Needed: an end piece for the leg tubes of a folding ironing board, four to a board, 400,000 a year.

- Tube: 25.4 mm outside, wall 0.6 mm, painted, cut square, straight for well over 30 mm from its end.
- The tube meets the floor at 36° to 46°, depending on the height setting and the leg. The same piece must serve all four legs, in any rotation about the tube.
- Load: up to 110 N from the floor.
- The tube's edge must not cut through.
- It must grip hard floors without marking them, and slide over carpet as the legs open.
- Pushed on by hand at the end of assembly. It must stay on when the board is lifted or dragged, without glue or screws.
- Damp floors, household cleaners.

Grip without marks calls for a soft material, and the push fit needs one that stretches, so the foot is injection moulded in TPE.

Because it may sit at any rotation, it is a body of revolution: a sleeve with a mushroom cap 40 mm across. The cap's dome has a 30 mm radius, and its surface faces from about 27° to 61° off the tube's axis. The floor needs 44° to 54°, so contact stays on the dome at every height.

The sleeve is 28 mm long, with a wall that thins from 2.4 mm at the shoulder to 2.1 mm at the lead-in. Its 25 mm bore is stretched by 0.4 mm on the tube, and two inner rings, 0.3 mm high, add grip. A 0.8 mm lead-in starts the tube.

The tube ends on a shoulder 2.7 mm wide. Even with the full 110 N along the tube, its edge presses with 110 / 46.7 = 2.4 MPa. The cap is hollow behind a 3.5 mm tip, which saves material and makes the walls less uneven. The ring behind the shoulder is still the thickest part, at 5.2 mm.

CAD program (CadQuery, mm):

```python
"""Foot. A sleeve with a hollow mushroom cap; the tube ends on the shoulder at z = 0."""

import cadquery as cq

CAP_D, CAP_H, CAP_TIP, CAP_R = 40, 14, 12, 30
SLEEVE_D, SLEEVE_LENGTH = 30, 28
FOOT_BORE, RING_H, RINGS = 25, 0.3, (8, 18)  # grips 25.4 mm (1 in) tube
FOOT_LEDGE, FOOT_LEAD = 2.7, 0.8

cap, sleeve, bore = CAP_D / 2, SLEEVE_D / 2, FOOT_BORE / 2
rings = [corner for z in RINGS for corner in ((bore, 1 - z), (bore - RING_H, -z), (bore, -2 - z))]
outline = (
    cq.Workplane("XY")
    .moveTo(cap, 1)
    .radiusArc((CAP_TIP / 2, CAP_H), -CAP_R)
    .polyline(
        [
            (0, CAP_H), (0, CAP_H - 3.5), (5, CAP_H - 3.5),
            (bore - FOOT_LEDGE - 0.1, 7), (bore - FOOT_LEDGE, 0), (bore, 0), *rings,
            (bore, 2 * FOOT_LEAD - SLEEVE_LENGTH), (bore + FOOT_LEAD, -SLEEVE_LENGTH),
            (sleeve - 0.4, -SLEEVE_LENGTH), (sleeve, 5), (cap - 4, 4), (cap - 2.2, -1), (cap, -1),
        ],
        includeCurrent=True,
    )
    .close()
)
half = (
    cq.Sketch()
    .face(outline.val())
    .vertices(cq.selectors.NearestToPointSelector((CAP_TIP / 2, CAP_H, 0)))
    .fillet(5)
    .reset()
    .vertices(cq.selectors.NearestToPointSelector((sleeve - 0.4, -SLEEVE_LENGTH, 0)))
    .fillet(1)
    .reset()
)
foot = cq.Workplane("XZ").placeSketch(half).revolve(360, (0, 0, 0), (0, 1, 0))

result = foot
```
